This part roofs the right wheel's well and holds its swinging arm to the chassis. 50,000 a year; wet grit flies about inside.

Datum: the arm's pivot axis and the robot's centre plane. Places are (outward, forward, up) in mm.
- The chassis' seat lies at pivot height, with screw bosses at (103, -105.5), (136.3, -48.5) and (110, 10.2).
- 3 mm pivot pins show at 87.3 to 93 and 124.5 to 130.4 outward; the chassis cradles their lower halves.
- Tyre: 70 mm as moulded, 71 mm stretched on its hub; 94.5 to 110 outward. Its highest axle position is (-62.4, 11) forward and up. Stop the arm there, on its gear case, 16.7 mm in radius round the axle, 111 to 128 outward.
- The 24.4 mm motor reaches inward through the side, 12 to 16 behind the pivot and 14 to 18 up.
- The arm's spring horn stands at (117.5, -14.5, 40.5) and moves 12 forward. The spring, 55 long there, pulls rearward with up to 14.5 N.
- Drop switch: two 2 mm holes 6.5 apart, centred at (103, -22.6), worked by the horn.
- The top panel lies 51.4 up. The top shell, 3.2 thick, lies right under it, with an opening from 91 to 113.7 outward and from 94.1 to 30.7 behind the pivot.
- The cliff sensor's lead crosses 7 in front of the pivot and 40 up, from 96 to 130 outward. Keep it off the horn.

The wheel's upward push reaches the body through the pivot pins and, once the arm is stopped, through the post under the roof, so this cover is structural. Glass-filled nylon, injection moulded with 1.8 mm walls, gives the stiffness.

Most of the roof lies 35 mm above the pivot, which leaves room over it for the spring and switch. Only above the tyre does a hood rise, to 49.4 mm inside. The tyre's top reaches 46.5 mm, so about 3 mm stays free over it for grit. Beside and behind the tyre it is tighter: 1.3 mm with the wheel pushed in. As the axle passes the pivot's height, the tyre reaches 63.4 + 35.5 = 98.9 mm behind the pivot and the wall stands at 99.3, which leaves 0.4 mm. Grit can rub there, so the first mouldings need a run with wet grit. The hood's roof is 1.5 mm thick and ends 0.5 mm under the panel.

Caps 4.5 mm high close over both pins, and a gusset stiffens the inner one. A post under the roof meets the arm's gear case and ends its travel.

The spring's hook is 3.4 mm square, but the window behind it leaves 3.6 x 3.0 mm at the roof: 3.6 x 3.0² / 6 = 5.4 mm³. Its pull acts 3.7 mm above the roof: 14.5 x 3.7 / 5.4 mm³ = 10 MPa, which the nylon bears easily. A window under the hook's lip lets the mould form it without a slide. The motor's window in the side wall is shut off the same way. Two 1.94 mm pegs locate the switch, and a slot lets the horn through.

The part in build123d (millimetres):

```python
"""Right wheel housing, built as the left one and mirrored to -x.
x = 0 is the robot's centre plane, +y is forward and +z points to the floor; the arm's pivot axis lies at y = 56.5, z = 73."""

import functools
import math
from build123d import *

SIDES = (1, -1)  # left, right
DRAFT = 0.6
WALL = 2.0
FILLET = 1
SHUT_OFF = 3
CLEAR = 2.9
TOP_Z = 18.6
AXLE_Y = -6.5
AXLE_Z = 80
WELL_IN, WELL_STEP, WELL_OUT = 92.7, 112, 130.2
WELL_REAR = -42.8
ARM_X = 111
ARM_SPLIT = 13
PIVOT_Y, PIVOT_Z, PIVOT_D, ARM_SWING = 56.5, 73, 3, 16.3  # 18 mm at the wheel
PIVOT_DEEP = 5.4
PIVOT_CAP = 4.5
PIVOT_PLAY = 0.4
PIVOT_SEAT = (WELL_IN - PIVOT_DEEP - PIVOT_PLAY, WELL_OUT + 0.2 + PIVOT_PLAY)
ARM_SLOPE = -24  # line of the gear train
HOUSING_REAR, HOUSING_FRONT, HOUSING_ROOF, HOOD_ROOF, HOUSING_WALL = -24.6, 60.5, 38, 23.6, 1.8  # the hood clears the fitted tyre by 3 mm
HOOD_Y = (-35.5, 23.7)
HOUSING_SCREWS = [(103, -49), (136.3, 8), (110, 66.7)]
HORN_Z = 32.5
HOOK_Y = -15
HOOK_T = 3.4
SPRING_X = 117.5
DROP_SWITCH_AT = (103, 33.9)
PINION, FIRST_WHEEL = (12, 0.5, 0.3), (48, 0.5, -0.3)
STAGE_PINION, STAGE_WHEEL = (12, 0.6, 0.3), (48, 0.6, -0.3)
LAST_PINION, LAST_WHEEL = (10, 0.8, 0.3), (35, 0.8, -0.3)
CASE_WALL = 1.4
GEAR_ROOM = 0.7


def polar(r, angle, about=(0, 0)):
    return (about[0] + r * math.cos(math.radians(angle)), about[1] + r * math.sin(math.radians(angle)))


def poly(*points, r=0):
    """A closed outline; a pair of points in a list is an arc through the first to the second."""
    edges, here = [], points[0]
    for step in (*points[1:], points[0]):
        arc = isinstance(step, list)
        there = step[1] if arc else step
        if math.dist(here, there) > 1e-6:
            edges.append(Edge.make_three_point_arc(here, step[0], there) if arc else Edge.make_line(here, there))
        here = there
    face = Face(Wire(edges))
    return face.fillet_2d(r, face.vertices()) if r else face


def rect(x0, x1, y0, y1, r=0):
    (x0, x1), (y0, y1) = sorted((x0, x1)), sorted((y0, y1))
    return poly((x0, y0), (x1, y0), (x1, y1), (x0, y1), r=r)


def disc(d, at=(0, 0)):
    return Pos(*at) * Face(Wire.make_circle(d / 2))


def slot(a, b, w):
    """Round-ended, from centre a to centre b."""
    way = math.degrees(math.atan2(b[1] - a[1], b[0] - a[0]))
    at_a, at_b = ([polar(w / 2, way + k, p) for k in turns] for p, turns in ((a, (90, 180, 270)), (b, (-90, 0, 90))))
    return poly(at_a[0], at_a[1:], at_b[0], at_b[1:])


def faces_of(outlines):
    return [f for o in outlines for f in faces_of(o)] if isinstance(outlines, (list, tuple)) else list(outlines.faces())


def upward(face):
    return face if face.normal_at().Z > 0 else -face


def pitch_r(gear):
    return gear[0] * gear[1] / 2


def tip_r(gear):
    return pitch_r(gear) + gear[1] * (1 + gear[2])


ALONG_X, ALONG_Y = Plane.YZ, Plane.XZ  # outlines in (y, z) and (x, z); ALONG_Y runs toward -y


def prisms(outlines, start, end, draft=DRAFT, on=Plane.XY):
    plane, way, solids = on.offset(start), on.z_dir * math.copysign(1, end - start), []
    for face in faces_of(outlines):
        solid = extrude(plane * upward(face), abs(end - start), dir=way, mode=Mode.PRIVATE).solid()
        if draft:
            sides = [f for f in solid.faces() if abs(f.normal_at().dot(way)) < 0.5]
            solid = solid.draft(sides, Plane(plane.origin, z_dir=way), draft)
        solids.append(solid)
    return solids


def prism(*args, **words):
    return prisms(*args, **words)[0]


def pad(*args, **words):
    add(prisms(*args, **words))


def pocket(*args, **words):
    add(prisms(*args, **words), mode=Mode.SUBTRACT)


def rounded(solid, r, rim_z):
    """Rounds the solid's ridges, but for those at the height of its rim."""
    normals = {}
    for face in solid.faces():
        for edge in face.edges():
            normals.setdefault(edge, []).append(face.normal_at(edge @ 0.5))
    ridges = [edge for edge, both_ways in normals.items() if both_ways[0].get_angle(both_ways[-1]) > 5 and not solid.is_inside(edge @ 0.5 + (both_ways[0] - both_ways[-1]) * 0.1)]
    return solid.fillet(r, [edge for edge in ridges if abs(edge.center().Z - rim_z) > 0.01])


def cups(outlines, start, end, r=FILLET, draft=DRAFT):
    """Prisms with their far ends and their corners rounded."""
    return [rounded(solid, r, start) for solid in prisms(outlines, start, end, draft)]


def hollow(*args, **words):
    add(cups(*args, **words), mode=Mode.SUBTRACT)


def blended(solids, base, r=FILLET):
    """What stands of the solids on a base, each with a fillet round its foot."""
    joined = [(base + solid, solid) for solid in solids]
    return [s for whole, solid in joined for s in (whole.fillet(r, new_edges(base, solid, combined=whole)) - base).solids()]


def roots(solids, z, r=FILLET, way=-1):
    """The same on a floor at height z, from which they stand toward `way`."""
    return blended(solids, prism(disc(800), z, z - 50 * way, 0), r)


def rods(d, places, start, end, on=Plane.XY):
    return prisms([disc(d, at) for at in places], start, end, 0, on)


def lean(rise, angle=DRAFT):
    return abs(rise) * math.tan(math.radians(angle))


def built(make):
    """Each piece is built once."""
    return functools.cache(make)


def mirrored(part, about=Plane.YZ):
    with BuildPart() as piece:
        add(mirror(part, about, mode=Mode.PRIVATE))
    return piece.part


def train(*stages):
    centres = [(0, 0)]
    for wheel, pinion, way in stages:
        centres.append(polar(pitch_r(wheel) + pitch_r(pinion), way, centres[-1]))
    return centres


WHEEL_STAGES = [(LAST_WHEEL, LAST_PINION, ARM_SLOPE), (STAGE_WHEEL, STAGE_PINION, ARM_SLOPE), (FIRST_WHEEL, PINION, ARM_SLOPE)]  # 56:1


def housing_plan(out, r=0):
    """The wheel housing's inside, grown by `out`."""
    x0, x1, x2 = WELL_IN - out, WELL_STEP + out, WELL_OUT + out
    y0, y1, y2 = WELL_REAR - out, HOUSING_REAR - out, HOUSING_FRONT + out
    return poly((x0, y0), (x1, y0), (x1, y1), (x2, y1), (x2, y2), (x0, y2), r=r)


def pivot_bosses():
    """Round the inner and the outer pivot pin of the left arm; chassis and housing each have one half."""
    return [rect(PIVOT_SEAT[0] - 1.4, WELL_IN, PIVOT_Y - 3, HOUSING_FRONT + HOUSING_WALL), rect(WELL_OUT - PIVOT_DEEP, WELL_OUT + 0.6, PIVOT_Y - 2.6, HOUSING_FRONT + 0.6)]


def hood_plan(out):
    """The inside of the hood over the left tyre, grown by `out`."""
    taper = lean(PIVOT_Z - HOUSING_ROOF)
    return rect(*grown((WELL_IN + taper, WELL_STEP - taper, *HOOD_Y), out))


def grown(box, by):
    return box[0] - by, box[1] + by, box[2] - by, box[3] + by


def lobes(stages):
    """Centre and inside radius of the room for each wheel and for the motor's screws."""
    return list(zip(train(*stages), [*(tip_r(wheel) + GEAR_ROOM for wheel, _, _ in stages), 12]))


ROOF_Z = HOUSING_ROOF - HOUSING_WALL
SWITCH_PEGS = 3.25
ARM_REST_Y = -5.9  # where the axle stands when the wheel is pushed in


def motor_window():
    return rect(WELL_IN - 4, WELL_IN + 2, 25.5, PIVOT_Y - 3)


def cap_windows(out=0):
    """The mould reaches down through these to the caps of the inner and the outer pivot pin."""
    inner, outer = prisms([rect(WELL_IN - 4, WELL_IN + 0.5, PIVOT_Y - 3.5, 58.2), rect(WELL_OUT - PIVOT_DEEP - 0.5, 140, PIVOT_Y - 3.1, 70)], PIVOT_Z, ROOF_Z - 1, -SHUT_OFF)
    return [inner, outer & prism(rect(WELL_STEP, WELL_OUT + out, 40, HOUSING_FRONT + out), PIVOT_Z, ROOF_Z - 1, -DRAFT)]


def hook_window():
    return rect(SPRING_X - 2.3, SPRING_X + 2.3, HOOK_Y - 6.1, HOOK_Y - 2.85)


@built
def make_left_wheel_housing():
    swung = math.radians(ARM_SWING)
    rest = PIVOT_Z + (AXLE_Y - PIVOT_Y) * math.sin(swung) + (AXLE_Z - PIVOT_Z) * math.cos(swung) - (lobes(WHEEL_STAGES)[0][1] + CASE_WALL)
    x, y = DROP_SWITCH_AT
    inside, taper = HOUSING_WALL / 2, lean(PIVOT_Z - HOUSING_ROOF)
    with BuildPart() as piece:
        plan, hood = housing_plan(HOUSING_WALL), cups(hood_plan(HOUSING_WALL + taper), PIVOT_Z, HOOD_ROOF - 1.5, inside + HOUSING_WALL)
        plan = plan.fillet_2d(inside, plan.vertices().sort_by_distance((WELL_STEP, HOUSING_REAR))[:1])
        pad(plan, PIVOT_Z, ROOF_Z)
        add([foot & prism(plan, PIVOT_Z, TOP_Z) for foot in roots(hood, ROOF_Z, inside)])
        ears = [slot(HOUSING_SCREWS[0], (HOUSING_SCREWS[0][0], WELL_REAR), 7), slot(HOUSING_SCREWS[1], (WELL_OUT, HOUSING_SCREWS[1][1]), 7), slot(HOUSING_SCREWS[2], (HOUSING_SCREWS[2][0], HOUSING_FRONT), 7)]
        pad(ears, PIVOT_Z, PIVOT_Z - WALL, 0)
        hollow(housing_plan(0), PIVOT_Z, HOUSING_ROOF, inside)
        hollow(hood_plan(taper), PIVOT_Z, HOOD_ROOF, inside)
        pad(rect(ARM_X + 9, ARM_X + 14, ARM_REST_Y - 1, ARM_REST_Y + 1), rest, HOUSING_ROOF - 1, -DRAFT)  # stops the arm
        pocket(motor_window(), PIVOT_Z, HOUSING_ROOF + 3, SHUT_OFF)
        # Caps over the two pivot pins; a gusset stiffens the inner one
        add(cap_windows(), mode=Mode.SUBTRACT)
        pad(pivot_bosses(), PIVOT_Z, PIVOT_Z - PIVOT_CAP)
        gusset = poly((PIVOT_SEAT[0] - 1, PIVOT_Z - PIVOT_CAP + 0.1), (WELL_IN - 1, PIVOT_Z - PIVOT_CAP + 0.1), (WELL_IN - 1, PIVOT_Z - 20))
        add(prism(gusset, -58, -64, 0, ALONG_Y) & prism(rect(80, WELL_IN, HOUSING_FRONT - 0.6, HOUSING_FRONT + 1.4), PIVOT_Z, PIVOT_Z - 21))
        pocket(rect(x - 3, ARM_X + ARM_SPLIT + 1, y + 1.8, HOUSING_FRONT - 0.8), ROOF_Z, HOUSING_ROOF, 0)  # lets the horn through
        add([*rods(PIVOT_D + 0.15, [(PIVOT_Y, PIVOT_Z)], *PIVOT_SEAT, ALONG_X), *rods(CLEAR, HOUSING_SCREWS, PIVOT_Z - 3, PIVOT_Z)], mode=Mode.SUBTRACT)
        # Hook for the spring, with the window that forms its lip, and pegs for the drop switch
        pad(rect(SPRING_X - 1.7, SPRING_X + 1.7, HOOK_Y - HOOK_T, HOOK_Y), HORN_Z - 4, ROOF_Z + 1, -DRAFT)
        pad(rect(SPRING_X - 1.7, SPRING_X + 1.7, HOOK_Y - HOOK_T - 2, HOOK_Y - 2), HORN_Z - 4, HORN_Z - 2.4, 0)
        pocket(hook_window(), HOUSING_ROOF, HORN_Z - 2.4, SHUT_OFF)
        pad(rect(x - 3, ARM_X + ARM_SPLIT - 2, HOUSING_FRONT - 0.4, HOUSING_FRONT + 0.9), HORN_Z - 2, ROOF_Z + 0.5, -DRAFT)  # keeps the cliff sensor's lead off the horn
        add(rods(1.94, [(x + s * SWITCH_PEGS, y) for s in SIDES], ROOF_Z - 5, ROOF_Z + 1))
    return piece.part


@built
def make_right_wheel_housing():
    return mirrored(make_left_wheel_housing())


result = make_right_wheel_housing()
```
